A micro quadcopter lands on its battery, which is strapped up against the underside of the frame plate. This part goes between them, against the plate, with a 1 mm rubber sheet between it and the pack. The pack is 60 x 33 mm and weighs 92 g. From the plate's centre, x forward, 2.4 mm rods with ties round them stand 3.4 mm proud of the plate at x = ±14, from y = ±11.5 outward, and are 4.4 mm wide there. Screw heads on 5 mm washers stand 1.8 mm proud at x = -12.95 and 24.75, y = ±8.75. None of these may press on the pack, even in a 60 N landing. One a year.

A pouch-cell pack must not be dented by a rod end or screw head, so the pad has to stay thicker than the tallest of them under load. I cut it from 6 mm firm closed-cell foam with adhesive.

With the rubber sheet the pack lies 7 mm below the plate, 3.6 mm clear of the ties. The pad is 56 x 27 mm, a little smaller than the pack, and about 1,270 mm² is left after the notches. A 60 N landing gives 60/1,270 = 0.047 MPa. This foam needs 0.15 MPa to squeeze by a quarter, so it gives about half a millimetre.

Notches from the sides let the plate's hardware in. The rear pair takes rod and screw together. In front the rod has a shallow notch, and the pad's corners are cut away round the screws. Open notches are easier to cut than closed holes near an edge.

CAD program (build123d, mm):

```python
"""Battery pad."""

from build123d import *

PAD_L = 56
PAD_W = 27
PAD_T = 6
FOAM_R = 1
PAD_NOTCHES = [(-13.5, 7, 5.8), (14, 6, 10.8), (25.5, 8, 5.8)]  # x, length and inner y, for the rods and the screws

with BuildPart() as pad:
    with BuildSketch() as outline:
        Rectangle(PAD_L, PAD_W)
        for x, length, y in PAD_NOTCHES:
            with Locations(*((x, s * (y + PAD_W / 2)) for s in (1, -1))):
                Rectangle(length, PAD_W, mode=Mode.SUBTRACT)
        fillet(outline.vertices(), FOAM_R)
    extrude(amount=PAD_T)

result = pad.part
```
